A prosthetic thumb swings about one pivot and flexes about another. This part joins the two and holds a fixed gear wheel at each.

Interfaces, from the swing pivot:
- The flexion pivot lies 19 mm away and square to the swing pivot.
- At each pivot: a steel wheel 5 mm wide, whose flat back lies 3.5 mm from the pivot on the side toward the other pivot, and a bush Ø5.02 pressed through wheel and part.
- Each pivot turns in a housing pocket 11.4 mm wide, with its floor 5.8 mm from the pivot and 2.1 mm corner radii.
- Each housing has a stop ledge 3.05 mm to one side of its pivot, on which this part lands at the end of travel.

Travel is 90° of swing and 60° of flexion. Each drive gives up to 1.2 N m. The thumb's tip is 88 mm from the flexion pivot; fully flexed, the thumb lies parallel to the swing pivot, 27 mm from it. The part runs beside grease, uncovered between palm and thumb. 120 a year are needed.

Both ends have the same job, so both get the same fork: a round head of 5.2 mm radius and 11 mm width, which turns in the 11.4 mm pocket with 0.2 mm on each side. Its rims are chamfered 1.3 mm, because the pocket's corners are round.

A slot of 5.05 mm takes the wheel. Its floor, 3.5 mm from the pivot, bears on the wheel's flat and takes the torque. It can only push, at most 3.85 mm off the middle, so the bush carries a counterforce of 1200/3.85 = 312 N or more. On the wheel's 5 × 5 mm that is 12 MPa, which is little.

The neck between the heads is 6 mm square. Its sides lie 3 mm from the pivot's plane, where the stop ledges meet them. At 1.2 N m it bends with 1200/36 = 33 MPa. With the thumb flexed, the swing drive also twists it: 1200/27 = 44 N on the side of the tip, 88 mm away, make 3.9 N m, and 3900/(0.208 × 6³) = 87 MPa of shear. 7075-T6, which yields in shear near 290 MPa, carries both. The second fork is the first turned by 90°, so both are milled with the same cuts: head, neck and bore from the two sides along the pivot, and the slot from its open end, which leaves the floor's corners square. The piece is anodised.

The part in build123d (millimetres):

```python
"""Thumb platform. Two forks at right angles: one swings in the palm, the other carries the thumb."""

from build123d import *

PLATFORM_L = 19
WHEEL_W = 5
WHEEL_FLAT = 3.5
PIVOT_BUSH_D = 5
FORK_R, FORK_W, FORK_GAP, FORK_EDGE, STEM = 5.2, 11, WHEEL_W + 0.05, 1.3, 6
LEAD_IN = 0.3
INSIDE_R = 1.6
WIRE_D = 0.8
BASE_WIRE_R = 5
REBATE_R, REBATE_W = BASE_WIRE_R - WIRE_D / 2, 0.9
SIDES = (Rot(0, 0, 0), Rot(180, 0, 0))


def outline(points, radius=0):
    """A polygon with rounded corners."""
    with BuildSketch() as sketch:
        area = sum(a[0] * b[1] - a[1] * b[0] for a, b in zip(points, (*points[1:], points[0])))
        Polygon(*(points if area > 0 else points[::-1]), align=None)
        if radius:
            fillet(sketch.vertices(), radius)
    return sketch.sketch


def turned(*points):
    """Half a section through the Z axis, from (diameter, z) corners."""
    return Plane.XZ * outline([(d / 2, z) for d, z in points])


def corners(sketch, *spots):
    return [sketch.vertices().sort_by_distance((*spot, 0))[0] for spot in spots]


def lead_ins(d, width):
    """The chamfers at both mouths of a bore along Z."""
    cone = Solid.make_cone(d / 2 - LEAD_IN, d / 2 + 2 * LEAD_IN, 3 * LEAD_IN)
    return [side * Pos(0, 0, width / 2 - 2 * LEAD_IN) * cone for side in SIDES]


def fork_head(rebate=False):
    """Its rims are chamfered to clear the pocket's round corners. The rebate, which would step one rim for a wire, isn't used here."""
    half = FORK_W / 2
    rim = ((2 * FORK_R, half - FORK_EDGE), (2 * (FORK_R - FORK_EDGE), half), (0, half))
    step = ((2 * FORK_R, half - REBATE_W), (2 * REBATE_R, half - REBATE_W), (2 * REBATE_R, half), (0, half))
    with BuildPart() as head:
        revolve(turned(*((d, -z) for d, z in rim[::-1]), *(step if rebate else rim)), Axis.Z)
    return head.part


def fork_room():
    """The bush's seat and the wheel's slot; the stem lies toward -X."""
    with BuildPart() as room:
        Cylinder(PIVOT_BUSH_D / 2, FORK_W)
        add(lead_ins(PIVOT_BUSH_D, FORK_W))
        with Locations((-WHEEL_FLAT, 0, 0)):
            Box(2 * FORK_R, 3 * FORK_R, FORK_GAP, align=(Align.MIN, Align.CENTER, Align.CENTER))
    return room.part


def platform_outline():
    """One fork's head and the neck, seen along that fork's pivot."""
    with BuildSketch() as sketch:
        Circle(FORK_R)
        Rectangle(PLATFORM_L / 2, STEM, align=(Align.MAX, Align.CENTER))
        fillet(corners(sketch, (-FORK_R, STEM / 2), (-FORK_R, -STEM / 2)), INSIDE_R)
    return sketch.sketch


FAR_FORK = Plane((-PLATFORM_L, 0, 0), (-1, 0, 0), (0, 1, 0)).location

with BuildPart() as fork:
    extrude(Pos(0, 0, -STEM / 2) * platform_outline(), STEM)
    add(fork_head())
    add(fork_room(), mode=Mode.SUBTRACT)
with BuildPart() as platform:
    with Locations(Location(), FAR_FORK):
        add(fork.part)

result = platform.part
```
